- Carries one planet gear on a carrier in a two-stage reducer, from one side only.
- Datum: the carrier's gear-side face. The carrier is 5.5 mm thick behind it, with a reamed 7 mm hole. Nothing may stand out of its far side.
- On the pin: a planet 10 mm wide on a needle bearing of 8 mm bore whose needles run directly on the pin, between two washers 8 x 14 x 0.5 mm. The stack needs 0.2 mm of end play.
- The next part begins 13 mm from the datum.
- Load: 355 N across the pin at peak torque, at the planet's middle.
- Greased. The pin must also keep planet and washers on.
- 36,000 a year.

Needles run on the pin itself, so it needs a hard, ground race. Case-hardened 16MnCr5 gives that over a tough core. At 36,000 a year the head is upset in two blows, with little waste.

The race is 8 mm across and 11.2 mm long: planet, two washers and 0.2 mm of play. The 11 mm head overlaps the washer by 1.5 mm all round and replaces a circlip. At 1 mm thick it ends 12.2 mm from the carrier, 0.8 mm short of the next part.

The seat is 7.03 mm, a 0.03 mm press, and its shoulder stops on the carrier, which sets the end play without a gauge. The load acts 5.6 mm out, so bending at the seat is 355 x 5.6 / 34 = 58 MPa.

CAD program (build123d, mm):

```python
"""Planet pin."""

from build123d import *

LEAD_IN, EDGE = 0.5, 0.3  # chamfers of seats, and of other edges
PLANET_W = 10
NEEDLE_BEARING = (8, 12, 8)  # HK0808
THRUST_WASHER = (8, 14, 0.5)
PLANET_PLAY = 0.1
PIN_SEAT_D, PIN_HEAD_D, PIN_HEAD_T, PRESS = 7, 11, 1, 0.03
PIN_RACE_L = PLANET_W + 2 * (THRUST_WASHER[2] + PLANET_PLAY)
CARRIER_T = 5.5
ROUND = "round"


def half_section(points):
    """Of a turned piece. A point is (diameter, z), (diameter, z, chamfer) or (diameter, z, radius, ROUND)."""
    with BuildSketch(Plane.XZ) as section:
        Polygon(*[(p[0] / 2, p[1]) for p in points], align=None)
        for d, z, *edge in points:
            if edge:
                corner = section.vertices().sort_by_distance((d / 2, z, 0))[0]
                (fillet if ROUND in edge else chamfer)(corner, edge[0])
    return section.sketch


PIN_OUTSIDE = [
    (PIN_SEAT_D + PRESS, -CARRIER_T, LEAD_IN), (PIN_SEAT_D + PRESS, 0), (NEEDLE_BEARING[0], 0), (NEEDLE_BEARING[0], PIN_RACE_L),
    (PIN_HEAD_D, PIN_RACE_L), (PIN_HEAD_D, PIN_RACE_L + PIN_HEAD_T, EDGE)]
outside = PIN_OUTSIDE
inside = None

inside = inside or [(0, outside[0][1]), (0, outside[-1][1])]
with BuildPart() as part:
    revolve(half_section(outside + inside[::-1]), Axis.Z)

result = part.part
```
